Four cameras look out of a robot's neck, to the front, the back and both sides, and this part holds them and hides what lies behind. It stands on a deck with M3 threads at radius 84 mm, at 25° and 205° from the left-hand camera's direction, turning toward the back. A second deck lies 41 mm above, on its own metal pillars. Each lens axis is 22.2 mm above the lower deck. A camera is 32 mm wide and 30 mm high and weighs 45 g. On its front it has M3 threads 12 mm to each side of a 15 mm lens, which stands out 19.5 mm. A ring with a bore of 108 mm radius is later lowered over the lenses. Ten a year, for indoor use behind a smoked window, which has an opening 76 mm wide and 24 mm high in front of each camera.

The cameras need four flat seats, and the view between them should be closed. A drum with four flats gives both in one piece. I print it upright in black PETG, which needs no paint behind a smoked window. The flats show through the window's openings, where black plastic will do as it is.

The ring sets the radius. With the inner faces of the flats 87.6 mm from the axis, the lens tips reach 107.1 mm and pass under the 108 mm bore. Walls of 2.4 mm put the flats at 90 mm outside, and the drum's round parts have a radius of 96 mm. Each flat is about 67 mm wide, ample for a 32 mm camera.

The drum is 40.4 mm high. The 0.6 mm gap above it leaves the upper deck's load to the pillars. Lens holes are 16 mm. Two inner ears, 4 mm thick, take the deck screws on the round parts, clear of the cameras.

The model, in CadQuery:

```python
"""Camera core. A black drum behind the window, with a flat and a lens hole for each camera."""

import cadquery as cq

THICK = 4.76
WALL = 2.4  # printed covers
CLEAR = {3: 3.4, 4: 4.5, 5: 5.5, 6: 6.6}
LID_Z = 226
POST_L = 795
TOP_DECK_Z = LID_Z + POST_L + THICK  # its upper face
PILLAR_L = 41
CORE_R, CORE_FLAT, CORE_SCREW_R, CORE_SCREW_ANGLE = 96, 90, 84, 25
CAMERA_Z = 1048
CAMERA_SCREWS = 24
LENS_D = 15


def drum(radius, flat, height):
    """A cylinder with four flats."""
    square = cq.Workplane("XY").rect(2 * flat, 2 * flat).extrude(height)
    return cq.Workplane("XY").circle(radius).extrude(height).intersect(square)


height = PILLAR_L - 0.6
core = drum(CORE_R, CORE_FLAT, height).cut(drum(CORE_R - WALL, CORE_FLAT - WALL, height))

ears = (
    cq.Workplane("XY")
    .polarArray(CORE_SCREW_R + 2, CORE_SCREW_ANGLE, 360, 2)
    .slot2D(17, 11)
    .extrude(4)
)
ear_holes = (
    cq.Workplane("XY")
    .polarArray(CORE_SCREW_R, CORE_SCREW_ANGLE, 360, 2)
    .circle(CLEAR[3] / 2)
    .extrude(4)
)
core = core.union(ears).cut(ear_holes)

# lens and screw holes, through both opposite flats at once
for plane in ("YZ", "XZ"):
    camera_holes = (
        cq.Workplane(plane, origin=(0, 0, CAMERA_Z - TOP_DECK_Z))
        .circle((LENS_D + 1) / 2)
        .pushPoints([(side * CAMERA_SCREWS / 2, 0) for side in (-1, 1)])
        .circle(CLEAR[3] / 2)
        .extrude(CORE_R, both=True)
    )
    core = core.cut(camera_holes)

result = core
```
